This ring lies between two concentric face seals in a rotary vacuum joint. It holds the outer of the two against the push of air.

- Datum: seal land at z = 0, joint axis; the turning face is at z 3.1.
- Seal round it: bore 131 mm. If a pump fails, a full bar pushes this seal inward: 0.101 × 3.1 = 0.31 N per mm of its length.
- Seal inside it: 120 mm outside, growing by about 0.6 mm in radius in a bake.
- A pump slot, 10 × 4 mm, opens in the land at radius 63, at −92°, and must draw from the space inside the ring.
- Pins: 2 mm, at radius 63.5, at −2° and 178°.
- High vacuum, 150 °C in a bake.
- 60 a year.

The air's push makes this a hoop in compression, so the ring is closed. The force is 0.31 × 65.5 = 20 N, only about 6 MPa of compression on the thinnest section, 1.8 × 2 mm at the notch. That section lies 1.1 mm outside the middle of the hoop, so bending adds up to 20 × 1.1 / (2 × 1.8² / 6) = 20 MPa. Aluminium is still ample. Bare 6061 tube is turned and drilled, and the notch is milled.

The outside is 130.96 mm, an easy fit in the seal. The bore of 123 mm leaves the inner seal 1.5 mm to grow, well over the 0.6 it needs. At 2 mm thick the ring stays 1.1 mm below the turning face: it can't rub, and gas can pass over it.

The ring would cover most of the pump slot. A notch 14 mm long therefore removes the inner half of its width there. The outer half stays, so the hoop remains whole and the seal is still backed all the way round.

The model, in CadQuery:

```python
"""Inner centring ring. A closed ring that bears the air's push on the seal round it."""

import cadquery as cq

CF100_BOLTS = 16
SLIP = 0.04  # play of pilots and journals, taken off the shaft
BOLT_STEP = 360 / CF100_BOLTS
INNER_PORT_ANGLE = -92
PORT_ANGLES = (INNER_PORT_ANGLE, INNER_PORT_ANGLE - BOLT_STEP)  # high vacuum, roughing
SEAL_BORES = (112, 131, 150)
SEAL_ROOM = 5.5
RING_T, RING_W = 2, 4  # lower than the seals
RING_NOTCH_L, RING_NOTCH_R = 14, 2.5  # half the ring's width is cut away over its pump slot
RING_RADII = [bore / 2 + SEAL_ROOM + RING_W / 2 for bore in SEAL_BORES]
RING_PIN_D = 2
RING_PIN_ANGLE = INNER_PORT_ANGLE + 90


def ring_notch(radius, angle):
    return (
        cq.Workplane("XY")
        .center(radius - RING_W, 0)
        .rect(2 * RING_W, RING_NOTCH_L)
        .extrude(RING_T)
        .edges("|Z")
        .fillet(RING_NOTCH_R)
        .rotate((0, 0, 0), (0, 0, 1), angle)
    )


radius = RING_RADII[0]
notch_angle = PORT_ANGLES[0]

ring = (
    cq.Workplane("XY")
    .circle(radius + (RING_W - SLIP) / 2)
    .circle(radius - RING_W / 2)
    .polarArray(radius, RING_PIN_ANGLE, 360, 2)
    .circle(RING_PIN_D / 2)
    .extrude(RING_T)
    .cut(ring_notch(radius, notch_angle))
)

result = ring
```
